- A camera inside a pallet robot reads a label on the pallet above it. This part closes the hole it looks through, and keeps out dust and splinters from the pallet.
- It lies on a flat steel plate with a 168 mm round opening. Datum: the centre of that opening.
- The plate has four M4 threads on a 182 circle, at 45° to the frame's bars.
- Two bars stand on the plate, their inner faces 100 from the centre on either side.
- The label is 210 above the plate; the camera with its ring light is below, on the axis.
- It is taken off for greasing, with a hand tool, and put back.
- Dry hall, with changes of up to 40 °C between store and use.
- 400 a year.

Pallets drop nails and chips on this window, so it has to be tough before it is hard. Polycarbonate sheet doesn't shatter as glass or acrylic can, and 3 mm is enough for a cover that carries nothing.

A disc of 196 overlaps the opening by 14 all round and still fits between the bars, with 2 to spare on each side. It is drilled and routed from clear sheet in its protective film, so the face stays free of scratches until assembly.

Polycarbonate grows more than steel, about 0.4 mm across the screw circle over 40 °C. The four holes are therefore 5.5 for M4 screws, and their button heads still cover them. Four screws from above make it quick to open for greasing.

The part in CadQuery (millimetres):

```python
"""Camera window."""

import cadquery as cq

WINDOW_D = 196
WINDOW_T = 3
WINDOW_BOLTS = 182
PASS = {3: 3.4, 4: 4.5, 5: 5.5, 6: 6.6, 8: 9, 10: 11}

result = (
    cq.Workplane("XY")
    .circle(WINDOW_D / 2)
    .polarArray(WINDOW_BOLTS / 2, 45, 360, 4)
    .circle(PASS[5] / 2)
    .extrude(WINDOW_T)
)
```
